This part closes the underside of a small indoor quadcopter and takes its landings and scrapes. It breaks most often, so price matters. Datum: craft centre on the part's upper face; x left, y rearward.

- Nine posts, 3.5 mm across with M2 threads, end on this face at (±51.6, ±55.5), (±60.2, 0), (±10.5, 51) and (0, -33.4).
- Four rotors blow down at (±34.8, ±32.3). Blades reach 25.3 mm radius, at least 4.3 mm above the face.
- A 33.5 mm square transmitter, turned 45°, hangs 1.5 mm above the centre and needs air. A key must reach its screws 18 mm from centre on both axes. Others use holes at 14.1 mm.
- The camera's carrier may drop onto the part round the nose post and at x ±2.5, y -51.2 to -49.2.
- A 50 N knock, rearward, on a front rim.
- Tail fittings rest round the rear posts.
- 1,200 a year, plus spares.

A flat sheet does the whole job, so the guard is routed and drilled from 2 mm FR4. It costs less than carbon and takes up about the same energy before it breaks.

Each rotor gets a 53 mm opening, 1.2 mm outside the blade tips (0.6 mm at the corner boss, which stands into it at least 4.3 mm below the blades), with a rim 2.3 mm wide. As a free ring the rim sees 0.318 × 50 × 27.65 = 440 N mm in the knock. Divided by 1.76 mm³ that is 250 MPa, against 415 MPa.

The corner posts land on bosses of 2.7 mm radius, blended into the rims at 2.5 mm. Other inside corners are 0.8 mm, to suit the cutter. A diamond opening feeds air to the transmitter. Two squares of 2.2 mm holes surround it: the outer passes the key, and both accept other units. A 2 mm strip at the front and the web round the nose post are left solid where the camera's carrier lands.

CAD program (CadQuery, mm):

```python
"""Lower guard. z = 0 is its lower face; the brief's datum, on the upper face, is at z = 2."""

import math
import cadquery as cq

M2_CLEAR = 2.2
PLATE_T = 2.0
MOTOR_X, MOTOR_Y = 34.8, 32.3
DUCT_R, RIM_R = 26.5, 28.8
CORNER_X, CORNER_Y = 51.6, 55.5
SIDE_X, TAIL_X, TAIL_Y, SPINE_Y = 60.2, 10.5, 51.0, 33.4
CORNER_BOSS_R, SIDE_BOSS_R = 2.7, 3.0
WAIST_X, WAIST_ANGLE, BAR_X = 61.9, 6.0, 58.0
SPINE_X, WEB_X, WEB_W = 21.2, 39.5, 4.0
ROUTER_R = 0.8
STACK, SMALL_STACK, STACK_TURN = 25.5, 20.0, 45  # standard 25.5 and 20 mm square board patterns
QUADRANTS = [(1, -1), (-1, -1), (-1, 1), (1, 1)]  # front left, front right, rear right, rear left
MOTORS = [(sx * MOTOR_X, sy * MOTOR_Y) for sx, sy in QUADRANTS]
CORNER_POSTS = [(sx * CORNER_X, sy * CORNER_Y) for sx, sy in QUADRANTS]
SIDE_POSTS = [(SIDE_X, 0), (-SIDE_X, 0)]
TAIL_POSTS = [(TAIL_X, TAIL_Y), (-TAIL_X, TAIL_Y)]
INNER_POSTS = [(0, -SPINE_Y), *TAIL_POSTS]
POSTS = CORNER_POSTS + SIDE_POSTS + INNER_POSTS


def polar(r, angle, about=(0, 0)):
    return about[0] + r * math.cos(math.radians(angle)), about[1] + r * math.sin(math.radians(angle))


def ring(r, angle, sy):
    """A point at radius r from the left rotor, front (sy -1) or rear (sy 1)."""
    return polar(r, angle, (MOTOR_X, sy * MOTOR_Y))


def square(side):
    """The holes of a board pattern, turned to point along the craft."""
    return [polar(side / math.sqrt(2), STACK_TURN + 45 + 90 * k) for k in range(4)]


GUARD_HOLES = POSTS + square(STACK) + square(SMALL_STACK)  # the two squares take other transmitters, and the larger lets a key through to this one's screws


def outline(points, mirrored=False):
    """A plate through (x, y) points; (x, y, r) is reached by an arc, clockwise if r > 0. mirrored: the points are one half, from and to x = 0."""
    path = cq.Workplane("XY").moveTo(*points[0])
    for p in points[1:]:
        path = path.radiusArc(p[:2], p[2]) if len(p) > 2 else path.lineTo(*p)
    path = path.mirrorY() if mirrored else path.close()
    return path.extrude(PLATE_T)


def discs(points, r):
    return cq.Workplane("XY").pushPoints(points).circle(r).extrude(PLATE_T)


def corners(face):
    """The vertices at which a face's edges meet at an angle."""
    ends = [(e.positionAt(t), e.tangentAt(t)) for e in face.Edges() for t in (0, 1)]
    ways = lambda v: [way for at, way in ends if (at - v.Center()).Length < 1e-4]
    return [v for v in face.Vertices() if len(w := ways(v)) == 2 and abs(w[0].dot(w[1])) < 0.985]


def near(vertices, points, within):
    return [v for v in vertices if any(math.dist((v.X, v.Y), p) < within for p in points)]


def flank():
    """The guard's outer edge, from the front ring's nose round the waist to the start of the rear ring."""
    x, y = ring(RIM_R, -WAIST_ANGLE, 1)
    waist_r = (y ** 2 + (x - WAIST_X) ** 2) / (2 * (x - WAIST_X))
    return [(x, -y, -RIM_R), (x, y, waist_r)]


def side_windows():
    """The openings between the front and rear rings, on each side of the web."""
    inner, outer = WEB_X - WEB_W / 2 - 1, WEB_X + WEB_W / 2 - 1
    return (
        outline([(SPINE_X, -12), (BAR_X - 3, -12.3), (BAR_X, -11), (BAR_X, 11), (BAR_X - 3, 12.3), (SPINE_X, 12)])
        .cut(discs(MOTORS, RIM_R))
        .cut(outline([(outer, -6), (outer, 6, -15), (inner, 6), (inner, -6, 15)]))
        .mirror("YZ", union=True)
    )


def lower_guard_outline():
    plan = (
        outline([(0, -51.2), (10, -51.2), (12, -55.8), ring(RIM_R, 236, -1), *flank(), (*ring(RIM_R, 128, 1), -RIM_R), (9, 55.8), (7.5, 54.3), (0, 54.3)], True)
        .cut(discs(MOTORS, DUCT_R))
        .cut(side_windows())
        # openings between the left and right rings: under the camera, behind the nose post, under the receiver
        .cut(outline([(0, -49.2), (6, -49.2), ring(RIM_R, 205, -1), (*ring(RIM_R, 187, -1), RIM_R), (0, ring(RIM_R, 187, -1)[1])], True))
        .cut(outline([(0, ring(RIM_R, 177.5, -1)[1]), ring(RIM_R, 177.5, -1), (*ring(RIM_R, 157.5, -1), RIM_R), (0, ring(RIM_R, 157.5, -1)[1])], True))
        .cut(outline([(0, ring(RIM_R, 202.5, 1)[1]), ring(RIM_R, 202.5, 1), (*ring(RIM_R, 151.5, 1), RIM_R), (4.6, ring(RIM_R, 151.5, 1)[1]), (0, 41.2)], True))
        .cut(cq.Workplane("XY").polygon(4, 2 * 10.5).extrude(PLATE_T))  # air to the transmitter
        .union(discs(CORNER_POSTS, CORNER_BOSS_R))
        .union(discs(SIDE_POSTS, SIDE_BOSS_R))
    )
    face = plan.faces("<Z").val()
    face = face.fillet2D(2.5, near(corners(face), CORNER_POSTS, 4))
    return face.fillet2D(ROUTER_R, corners(face))


guard = cq.Workplane(obj=cq.Solid.extrudeLinear(lower_guard_outline(), cq.Vector(0, 0, PLATE_T)))

result = guard.cut(discs(GUARD_HOLES, M2_CLEAR / 2))
```
